- Four flat cranks, in two pairs, swing the fingers of a small electric gripper; 480 a year.
- Datum: the pivot's centre, in the plane of the plate.
- A gear wheel lies against one face. It shares the 5 mm pivot pin and drives the crank through a 3 mm pin at (7, 2).
- The fingertip hangs on a 5 mm pin at (30.54, 55.10).
- A spacer joins the two cranks of a pair, on 5 mm pins at (29, 8) and (29.72, 29.99).
- All these pins are steel dowels, and must sit tight in the crank; fingertip and housing have running fits on them.
- From the wheel's face to the housing's wall there are 5.3 mm.
- The rack that turns the wheel is thicker than the wheel and reaches into the crank's plane. Its teeth end 11 mm from the pivot's centre.
- Beside each crank a link, with 63 mm between its pins, also carries the fingertip.
- Each crank passes 5.6 Nm from the wheel to the fingertip.
- The fingers must close in parallel, so the crank's pivot and fingertip pins must stand 63 mm apart like the link's, and pin distances within a pair must agree.

The pin positions draw this part: a hub, a knuckle out to the side, and an arm up to the fingertip. Making it one rigid plate matters. With a joint at the knuckle, the finger would wrap round the workpiece instead of closing in parallel.

It is laser cut from 5 mm aluminium 6061-T6, which leaves 0.3 mm to the housing's wall. The arms are 11 mm wide, with 12 mm bosses at the knuckle and tip. Even if the full 5.6 Nm bent one arm across a pin hole, the stress would be 5600 / 91.4 mm³ = 61 MPa, less than a quarter of the yield strength. The hub is wider, 20.6 mm, as it holds both the pivot and the driving pin. It clears the rack's teeth by 0.7 mm.

The five holes are reamed in a jig, 0.02 mm under the pins' size, so the pins are pressed in and the two cranks of a pair match. A laser-cut hole alone would be too rough for that fit. The jig also sets the 63 mm that crank and link share.

CAD program (OpenSCAD, mm):

```openscad
// Crank.

$fn = 96;

DOWEL_FIT = 0.02;
KNUCKLE = [29, 8];
LINK = 63;
LINK_ANGLE = 29;
LINK_END = LINK * [sin(LINK_ANGLE), cos(LINK_ANGLE)];
PIN = 5;
LINK_T = 5;
DRIVE_PIN = [7, 2];
SPACER_PIN = 22;
eps = 0.01;

SPACER_PINS = [KNUCKLE, KNUCKLE + (LINK_END - KNUCKLE) / norm(LINK_END - KNUCKLE) * SPACER_PIN];

module drill(points, d, depth) {
    for (p = points)
        translate([p[0], p[1], -eps])
            cylinder(d = d, h = depth + 2 * eps);
}

// A slot's outline between two points.
module bar(a, b, width) {
    translate(a)
        rotate(atan2(b[1] - a[1], b[0] - a[0]))
            hull() {
                circle(d = width);
                translate([norm(b - a), 0]) circle(d = width);
            }
}

module crank_bores() {
    drill(concat([[0, 0], LINK_END], SPACER_PINS), PIN - DOWEL_FIT, LINK_T);
    drill([DRIVE_PIN], 3 - DOWEL_FIT, LINK_T);
}

// Knuckle and outer link are one plate, so the fingers pinch in parallel and don't wrap round a part
module crank() {
    difference() {
        linear_extrude(height = LINK_T)
            union() {
                bar([0, 0], KNUCKLE, 11);
                bar(KNUCKLE, LINK_END, 11);
                circle(r = 10.3);
                for (p = [KNUCKLE, LINK_END])
                    translate(p) circle(r = 6);
            }
        crank_bores();
    }
}

crank();
```
